This is the fast shaft inside a hollow steering actuator. Measure along the axis from the front face of the gear's wave generator, backwards positive.

The generator sits at 0 to 10 mm, bore 11.97. Ball bearings with a 12 mm bore sit at 10 to 15 and 33 to 38. The motor's magnet rotor, bore 15, sits at 18 to 30 and is bonded on. A 12 mm encoder ring sits at 38.5 to 40.5, and its fixed reader begins at 41. In front there is free room to −11. A cable tube 8 mm across runs right through the middle and turns slowly on its own.

The motor gives 0.155 N m at most, at 800 rpm. The gear pushes the generator along the shaft in both directions, and it must not creep. Eight a year.

The tube decides the section. A 9 mm bore leaves 0.5 mm all round it, and 1.5 mm of wall under the 12 mm seats. Torque is no issue: even at the thinnest ring, 11.5 over 9 mm, 0.155 N m makes less than 1 MPa. So I choose for clean turning and no rust, which is 303 stainless bar.

The bearing seats are 12.01 mm, a light press. In the generator that size would be 0.04 mm tight, too much for a 1.5 mm wall: it squeezes the ring to about 600 MPa, and 303 yields near 240. So from −3 to 10.3 the shaft is 11.98 mm; at 0.01 mm tight the ring sees about 150 MPa and the generator still holds some 4 N m. The step lies 0.3 mm inside the front bearing, under the rounded edge of its inner ring, so that the generator meets that ring and never the larger seat. Between the bearings the shaft steps up to 14.96 mm for the magnet rotor, and both shoulders of that step locate a bearing. The generator backs onto the front bearing's inner ring, and through it onto the shoulder.

Forwards, a circlip stops it. For that the shaft runs on to −3, with a groove 1.1 mm wide just ahead of the generator. The rear end stops at 40.5, clear of the reader by 0.5 mm.

CAD program (CadQuery, mm):

```python
"""Rotor shaft. z runs backwards, and the front face of the wave generator is at z = 40."""

import cadquery as cq

SLIP = 0.04
SEAT = 0.01
TIGHT = 0.03  # the wave generator's bore is that much under the bearings'
ROTOR_BEARING = (12, 21, 5)
WAVE_Z = 40
FRONT_Z = 50
STATOR_Z = 56
STATOR_L = 16
ROTOR_SEAT_D = 15
ROTOR_BORE = 9
REAR_Z = STATOR_Z + STATOR_L + 1
READER_Z = 8

ROTOR_NOSE = WAVE_Z - 3
rear = REAR_Z

journal, nose, tail, shoulder = ROTOR_BEARING[0] + SEAT, ROTOR_NOSE, rear + READER_Z - 0.5, FRONT_Z + ROTOR_BEARING[2]
grip, step = ROTOR_BEARING[0] - TIGHT + SEAT, FRONT_Z + 0.3  # the wave generator's seat ends under the front bearing's rounded edge

front = (
    cq.Workplane("XY", origin=(0, 0, nose))
    .circle(grip / 2)
    .extrude(step - nose)
    .faces("<Z")
    .edges()
    .chamfer(0.3)
)
groove = (
    cq.Workplane("XY", origin=(0, 0, WAVE_Z - 1.1))
    .circle(grip)
    .circle(11.5 / 2)
    .extrude(1.1)
)
journals = (
    cq.Workplane("XY", origin=(0, 0, step))
    .circle(journal / 2)
    .extrude(tail - step)
    .faces(">Z")
    .edges()
    .chamfer(0.3)
)
rotor_seat = (
    cq.Workplane("XY", origin=(0, 0, shoulder))
    .circle((ROTOR_SEAT_D - SLIP) / 2)
    .extrude(rear - shoulder)
    .edges("%CIRCLE")
    .chamfer(0.3)
)

shaft = (
    front.cut(groove)
    .union(journals)
    .union(rotor_seat)
    .faces(">Z")
    .workplane(origin=(0, 0, tail))
    .hole(ROTOR_BORE)
)

result = shaft
```
